Twelve of these windings, one on each tooth, make the field of a servo motor; 600,000 are needed a year. Each sits on an insulated core 6.7 mm wide and 48 mm long with 1 mm corners, between guides 21.25 and 32.05 mm from the motor's axis. A 0.25 mm film on the plane 15° from the tooth's middle parts it from the next coil. Both ends leave at the rear, 20.55 mm from the axis, 3.78 mm to one side of the middle and 1.5 mm to the other, and reach 30.2 mm from mid-length. Four in series form a phase. Each turn gives 0.69 V at 6,000 rpm, where a phase may reach 115 V, and 0.01225 N m/A when warm; 2.39 N m must come from 5.3 A.

Voltage sets the upper limit: 115 / (4 x 0.69) allows 41 turns. Torque sets the lower one: 2.39 / 5.3 / 0.01225 asks for 37. I take 40.

The wire is enamelled copper of 0.8 mm, 0.83 mm over its enamel, laid at a pitch of 0.86 mm. The first layer has twelve turns and fits the 10.8 mm between the guides. With 0.9 mm wire, twelve turns would need over 11 mm.

The slot narrows toward the axis, so the layers hold 12, 11, 10.5 and 6.5 turns. The fourth is wound inward and ends 26 mm from the axis; half a turn closer, its wire would press into the film between the coils.

It is wound straight onto the insulated tooth. The nozzle steps along in the corners at the coil's ends, so the wire lies straight and parallel inside the slot. A jog leads the start into its place at the inner guide, and the finish crosses back over the end to its own.

The model, in CadQuery:

```python
"""Coil. The winding of one tooth, both wire ends at the rear."""

import math
import cadquery as cq

STACK_L = 42
TOOTH_W = 6.2
SHOE_AT = 21
LINER_T = 0.25
LINER_LAP = 2
LINER_L = STACK_L + 2 * LINER_LAP
DRUM_R = TOOTH_W / 2 + LINER_T
COIL_IN = SHOE_AT + LINER_T
DRUM_CORNER = 1
WIRE, ENAMEL, WIRE_PITCH = 0.8, 0.015, 0.86
LAYERS = [(0, 11.5), (11, 0.5), (1.5, 11.5), (11, 5)]  # first and last place, in pitches from the shoe
WIRE_START, WIRE_END = (20.55, -DRUM_R - WIRE_PITCH / 2), (20.55, 1.5)  # each end is pinched in a slot of the inner guide
WIRE_SLOT_AT, WIRE_JOG, WIRE_BEND_R, WIRE_TAIL = 3.2, 30, 1, 9.2


def lean(height, angle):
    return height * math.tan(math.radians(angle))


def wire_at(layer, place):
    """Middle of the wire: along the tooth, out from its middle, and at the coil's end; then the radius of its bend there."""
    build = WIRE_PITCH * (layer + 0.5)
    return COIL_IN + WIRE_PITCH * (place + 0.5), DRUM_R + build, LINER_L / 2 + DRUM_CORNER + build, DRUM_CORNER + build


def wire_runs():
    """Each pass along the tooth, on one side and the other in turn: its layer and its place."""
    return [(layer, first + math.copysign(k / 2, last - first)) for layer, (first, last) in enumerate(LAYERS) for k in range(round(2 * abs(last - first)) + 1)]


def wire_corners():
    """The wire's corners from its start to its end, each with its radius and the nozzle's step along the tooth; z = 0 is the middle of the stack."""
    runs, slot, tip = [wire_at(*run) for run in wire_runs()], STACK_L / 2 + WIRE_SLOT_AT, STACK_L / 2 + WIRE_TAIL
    jog = lean(runs[0][0] - WIRE_START[0], 90 - WIRE_JOG)
    corners = [((*WIRE_START, tip), 0, 0), ((*WIRE_START, slot + jog), WIRE_BEND_R, 0), ((runs[0][0], WIRE_START[1], slot), WIRE_BEND_R, 0)]
    for k, ((x, y, _, radius), (next_x, next_y, z, next_radius)) in enumerate(zip(runs, runs[1:])):
        way, step = 1 if k % 2 else -1, (next_x - x) / 2
        corners += [((x, way * y, way * z), radius, step), ((x + step, -way * next_y, way * z), next_radius, step)]
    x, y, z, _ = runs[-1]
    corners += [((x, y, z), 2 * WIRE_BEND_R, step), ((x + step, WIRE_END[1], z), WIRE_BEND_R, 0), ((*WIRE_END, z), WIRE_BEND_R, 0), ((*WIRE_END, tip), 0, 0)]
    return [(cq.Vector(corner), radius, cq.Vector(step, 0, 0)) for corner, radius, step in corners]


def wire_bends():
    """Each bend of the wire: where it starts and ends, the headings before and after, its radius and its angle."""
    corners = wire_corners()
    for (before, _, last_step), (corner, radius, step), (after, _, _) in zip(corners, corners[1:], corners[2:]):
        into, away = (corner - before - last_step).normalized(), (after - corner - step).normalized()
        angle = math.degrees(into.getAngle(away))
        reach = lean(radius, angle / 2)
        yield corner - into * reach, corner + step + away * reach, into, away, radius, angle


first, *_, last = (corner for corner, _, _ in wire_corners())
edges, here = [], first
for start, end, into, away, radius, angle in wire_bends():
    handle = 4 / 3 * lean(radius, angle / 4)
    edges.append(cq.Edge.makeLine(here, start))
    edges.append(cq.Edge.makeBezier([start, start + into * handle, end - away * handle, end]))
    here = end
edges.append(cq.Edge.makeLine(here, last))
path = cq.Wire.assembleEdges(edges)

coil = cq.Workplane("XY", origin=first.toTuple()).circle(WIRE / 2 + ENAMEL).sweep(path, transition="transformed")

result = coil
```
